A cable conduit crosses the elbow of a robot arm on the outside. At each end it is held by a plastic gland with an M20 × 1.5 thread 7 mm long and a hexagon 25 across flats. Your part joins that gland to the arm's casting.

The casting offers a flat round boss, Ø52, with a Ø25 hole through its middle and four M3 threads, 7 deep, on a Ø42 circle. An 11 mm harness passes through. People will grab the conduit, so allow 250 N in any direction at the gland's mouth, 18 mm above your part. Coolant splashes the joint. Each robot has two, so we need 600 a year.

A disc turned and parted from 6061 bar does this job, and bare aluminium stands the splash. It is Ø52, like the boss, so no ledge collects swarf.

The gland wants 7 mm of thread, but a disc that thick would only stand further out. I make the disc 4 mm thick and add a 3 mm spigot, Ø24.8, that drops into the boss's hole. The spigot centres the part and carries the M20 thread through the full 7 mm. It doesn't seal: with 0.1 mm of play all round, it would let coolant that creeps under a dry disc run into the arm. So I bed the disc on the boss in a film of silicone flange sealant, and the gland's hexagon on the disc likewise. Both films go on at assembly and aren't drawn; whoever takes the joint apart cleans the faces and lays new ones.

Four clearance holes on Ø42 take button-head screws, whose heads stay more than 3 mm clear of the gland's corners. A 250 N pull sideways makes about 250 × 22 = 5,500 N mm at the boss, which is roughly 70 N on each of the two far screws. The outer edge has a 1 mm chamfer.

CAD program (CadQuery, mm):

```python
"""Conduit flange."""

import cadquery as cq

LEAD = 0.5  # lead-in chamfer
BREAK = 0.3

# Disc on boss, and gland on disc, are bedded in silicone flange sealant. Neither film is drawn
CONDUIT_FLANGE_D = 52
CONDUIT_FLANGE_T = 4
CONDUIT_SPIGOT_D = 25
CONDUIT_SPIGOT_H = 3
CONDUIT_HOLES = 3.4  # clearance for M3
GLAND_THREAD = 20  # M20 x 1.5

flange = (
    cq.Workplane("XY")
    .circle(CONDUIT_FLANGE_D / 2)
    .extrude(CONDUIT_FLANGE_T)
    .faces(">Z").edges().chamfer(1)
    .faces("<Z").edges().chamfer(BREAK)
)

spigot = (
    cq.Workplane("XY")
    .circle((CONDUIT_SPIGOT_D - 0.2) / 2)
    .extrude(-CONDUIT_SPIGOT_H)
    .faces("<Z").edges().chamfer(LEAD)
)

result = (
    flange.union(spigot)
    .faces(">Z").workplane(origin=(0, 0, CONDUIT_FLANGE_T))
    .hole(GLAND_THREAD)
    .faces(">Z").workplane(origin=(0, 0, CONDUIT_FLANGE_T))
    .polarArray(42 / 2, 45, 360, 4)
    .hole(CONDUIT_HOLES)
)
```
